When a 10 kV transformer with three coils in a row is short-circuited, each end of the row pushes outward with 300 kN on a stiff board, and three equal ties round the whole row have to hold both boards for 2 s. From the middle coil's axis, the coils stand at 312 mm pitch and reach 230 mm to the rear and 241 mm to the front, with shoulders rounded at 106 mm; the boards are 600 mm high and 250 mm wide, with outer faces at 488 mm and edges rounded at 12 mm, and earthed tie rods in 18 mm sleeves stand outside the ties at 470 mm along the row, 181 mm to the front and 191 mm to the rear. The ties touch the high-voltage coils in oil of up to 100 °C; 900 are needed a year.

Each tie takes 100 kN at either end while lying on 10 kV coils, where a steel band would bring a conductor. It is therefore a loop of glass tape, wound tight round coils and boards and cured there. The loop has no joint, and it takes up whatever size the coils turn out to be.

The section is 160 × 3 mm. Two runs share the 100 kN, but they leave the board's edges at 55° to the row, so each pulls 50 / cos 55° = 87 kN. On 480 mm² that is about 180 MPa.

Between a coil's shoulder and the board's edge the tape runs straight, as it must under tension, and passes the sleeves of the front tie rods by 10 mm. Three girdles of this width cover 480 of the board's 600 mm, which spreads the load along it and keeps the tape thin.

The part in FreeCAD (millimetres):

```python
"""Coil girdle. Glass tape, wound tight round the three coils and both end boards and cured. It runs straight from a coil's shoulder to a board's edge."""

import FreeCAD as App
import Part
from FreeCAD import Vector
from math import acos, atan2, cos, hypot, pi, sin, sqrt

LIMB_PITCH = 312
FORM_X, FORM_Y = 30, 99  # centres of the corners
BAR_T = 10
BAR_COVER_T = 1
LV_R = (46, 77)
HV_R = (93, 130)
HUMP = BAR_T + BAR_COVER_T  # the coils' front is built out by so much, over a copper bar and its cover between the low- and high-voltage windings
HUMP_SLANT = acos(LV_R[1] / (LV_R[1] + HUMP))
COOLING_DUCT = 5
DUCT_BLEND = 2.5
COIL_BAND_T = 1
COIL_R = HV_R[1] + COIL_BAND_T
COIL_X = FORM_X + COIL_R - 2 * COOLING_DUCT  # half the width over the long sides
END_BOARD_W, END_BOARD_T, END_BOARD_EDGE = 250, 25, 12
GIRDLE_W = 160
GIRDLE_T = 3

# The coil's shoulder blends its corner into the long side
crest, face = COIL_R - LV_R[1], COIL_X + END_BOARD_T
r = COIL_R - DUCT_BLEND * 2 * COOLING_DUCT
centre_x = COIL_X - r
centre_y = FORM_Y + sqrt((COIL_R - r) ** 2 - (centre_x - FORM_X) ** 2)
turn = atan2(centre_y - FORM_Y, centre_x - FORM_X)

# The tape leaves the shoulder at this angle for the board's edge
edge_x, edge_y = face - END_BOARD_EDGE, END_BOARD_W / 2 - END_BOARD_EDGE
reach, rise = edge_x - centre_x, edge_y - centre_y
slant = acos((r - END_BOARD_EDGE) / hypot(reach, rise)) + atan2(rise, reach)

# Arcs round the outer half of an end coil, from the hump up: centre, radius, start and end angle
half = [
    (FORM_X, -FORM_Y - LV_R[1] - HUMP, crest, -pi / 2, HUMP_SLANT - pi / 2),
    (FORM_X, -FORM_Y, COIL_R, HUMP_SLANT - pi / 2, -turn),
    (centre_x, -centre_y, r, -turn, -slant),
    (edge_x, -edge_y, END_BOARD_EDGE, -slant, 0),
    (edge_x, edge_y, END_BOARD_EDGE, 0, slant),
    (centre_x, centre_y, r, slant, turn),
    (FORM_X, FORM_Y, COIL_R, turn, pi / 2),
]
arcs = [(LIMB_PITCH + x, y, radius, start, end) for x, y, radius, start, end in half]
arcs += [(-x, y, radius, pi - end, pi - start) for x, y, radius, start, end in arcs[::-1]]


def wrap(t):
    """A solid block with the outline of coils and boards, larger by t all round."""
    points = [
        [Vector(x + (radius + t) * cos(a), y + (radius + t) * sin(a), -GIRDLE_W / 2) for a in (start, (start + end) / 2, end)]
        for x, y, radius, start, end in arcs
    ]
    edges = []
    for i, (start, middle, end) in enumerate(points):
        last = points[i - 1][2]
        if last.distanceToPoint(start) > 1e-6:
            edges.append(Part.LineSegment(last, start).toShape())
        edges.append(Part.Arc(start, middle, end).toShape())
    return Part.Face(Part.Wire(edges)).extrude(Vector(0, 0, GIRDLE_W))


result = wrap(GIRDLE_T).cut(wrap(0))
Part.show(result)
```
